The back of a belt housing is closed by two covers side by side. This one covers the end with the driven pulley, and a bearing flange is bolted over it. Datum: the pulley's axis, y along the housing.
- Recess in the housing's back: 53 mm high, 3.2 mm deep, from the end cover, which closes the housing's end at y −37, to the other cover's boundary at y 13. A window 38 mm high, centred on z 0, runs through its floor over the whole length.
- M3 threads in the recess floor at y −31 and 7, z ±22.
- The flange lies flat over the recess from y −26 to 13. Its hub, 21 mm in diameter, reaches 2 mm into the recess.
- The turning pulley's hub, 23 mm in diameter, comes 0.4 mm into the recess from inside.
- No load beyond handling; dust outside.
- Yearly need: 300.

Everything here must stay below the flange, so I take 3 mm sheet in the 3.2 mm recess and countersink the screws. That leaves 0.2 mm under the flange.

The plate is 49.4 x 52.6 mm, with 0.3 mm free at each end and 0.2 mm above and below. It drops in without fitting, and its neighbour can be lifted out alone.

The opening round the hubs is 25 mm wide: 1 mm clear of the turning pulley and 2 mm of the flange's hub. A full round hole would leave only 0.2 mm of metal toward the plate's edge at y 12.7, so I run it out as an open notch. The flange covers the notch. Two 0.3 mm slits stay open over the window's 38 mm: one between the flange's edge and the neighbouring plate, the other between this plate and the end cover. The 0.2 mm under the flange is open too at y −26, and leads over 13.5 mm to the notch. Fine dust can enter by all three, so the plate alone does not keep it outside. The gaps must be taped over once all covers are on: one wide strip of adhesive tape runs from the end cover across the bare 11 mm and up the flange's edge, and another lies in the corner between the flange and the neighbouring plate. Both lap past the recess's 53 mm onto the housing. The second is renewed whenever the neighbour has been lifted out.

The outline is laser cut from 5052, and the four holes are drilled and countersunk in a jig.

The model, in build123d:

```python
"""Pulley cover. Closes the housing under the support flange.

The origin is on the pulley's axis, in the plate's inner face. X is the brief's y, Y its z, and Z points out toward the flange.
"""

from build123d import *

CLEAR = {2.5: 2.9, 3: 3.4, 4: 4.5}
SINK_D = 6.8  # countersink for ISO 10642 M3
HOUSING_Y = (-37, 115)
BACK_T, BACK_H, BACK_BORE = 3, 52.6, 25
BACK_GAP, BACK_EDGE = 0.3, 6  # free at each end of a back cover; from the bounds of its place in the recess to its screws
SUPPORT_Y = (-26, 13)
PULLEY_COVER_Y, BELT_COVER_Y = (HOUSING_Y[0], SUPPORT_Y[1]), (SUPPORT_Y[1], HOUSING_Y[1])  # the belt cover lifts off beside the flange
PULLEY_COVER_SCREWS, BELT_COVER_SCREWS = ([(y, s * 22) for y in (a + BACK_EDGE, b - BACK_EDGE) for s in (-1, 1)] for a, b in (PULLEY_COVER_Y, BELT_COVER_Y))
DOWN = (Align.CENTER, Align.CENTER, Align.MAX)


def facing(point, way):
    """A place whose Z points along way."""
    return Plane(origin=point, z_dir=way).location


def on_flat(z, spots, way=1):
    return [facing((x, y, z), (0, 0, way)) for x, y in spots]


def holes(places, d, depth):
    with Locations(*places):
        Cylinder(d / 2, depth, align=DOWN, mode=Mode.SUBTRACT)


def countersunk(places, depth):
    holes(places, CLEAR[3], depth)
    with Locations(*places):
        Cone(CLEAR[3] / 2, SINK_D / 2, (SINK_D - CLEAR[3]) / 2, align=DOWN, mode=Mode.SUBTRACT)


def back_cover(ends, screws):
    near, far = ends
    with BuildSketch() as blank:
        with Locations(((near + far) / 2, 0)):
            RectangleRounded(far - near - 2 * BACK_GAP, BACK_H, 1)
    extrude(blank.sketch, BACK_T)
    countersunk(on_flat(BACK_T, screws), BACK_T)


with BuildPart() as cover:
    back_cover(PULLEY_COVER_Y, PULLEY_COVER_SCREWS)
    with BuildSketch():  # notch round the hubs
        with Locations((BACK_BORE / 2, 0)):
            SlotCenterToCenter(BACK_BORE, BACK_BORE)
    extrude(amount=BACK_T, mode=Mode.SUBTRACT)

result = cover.part
```
